- Keeps the thrust bearing of a vertical lift screw in its seat, and is the lower hard stop for the nut on that screw.
- Datum: the screw's axis and the top face of the bearing's housing.
- Bearing: 32 mm outside, flush with that face. Its turning inner ring is 18.4 mm across.
- The screw passes with a 15 mm shoulder; its 20 mm thread begins 3 mm above the face.
- Nut: 32 mm outside, comes down onto this piece.
- Housing: four M4 threads on a 42 mm circle.
- A bracket's foot begins 30 mm from the axis.
- Loads: up to 2,000 N from the nut if the end switch fails; 700 N upwards if the cart is lifted by its column.
- 10 a year.

A flat ring does both jobs: 3 mm stainless 304, laser-cut, 54 mm across, with a 22 mm bore and four 4.5 mm holes.

The bore clears the turning inner ring by 1.8 mm all round and still covers 5 mm of the outer ring. The nut lands on the same band, from 22 to 32 mm. When it does, the screw pulls the bearing up from below with the same force, so the cap is squeezed rather than bent: 2,000 N on 424 mm² is 4.7 MPa. The M4 heads reach in to 17.5 mm from the axis and stay 1.5 mm clear of the nut.

If the cart is lifted by its column, 700 N pushes the ring up between its screws. Spread round the bearing's rim, that bends it to about 34 MPa midway between two screws, averaged across the ring's 16 mm, and to less than twice that at the bore's edge. 304 yields at about 210 MPa, so the ring holds.

The bearing is flush with its seat, so a seat cut slightly deep leaves some end play upwards. The working load points down, and I accept that.

CAD program (CadQuery, mm):

```python
"""Bearing cap."""

from math import cos, radians, sin
import cadquery as cq

CLEAR = {1.6: 1.8, 2: 2.4, 3: 3.4, 4: 4.5, 5: 5.5, 6: 6.6, 8: 9, 12: 13}


def around(radius, count=4, first=0):
    return [(radius * cos(radians(a)), radius * sin(radians(a))) for a in (first + 360 * k / count for k in range(count))]


CAP_D, CAP_T, CAP_SCREWS = 52, 3, around(21)

result = (
    cq.Workplane("XY")
    .circle((CAP_D + 2) / 2)
    .circle(22 / 2)
    .pushPoints(CAP_SCREWS)
    .circle(CLEAR[4] / 2)
    .extrude(CAP_T)
)
```
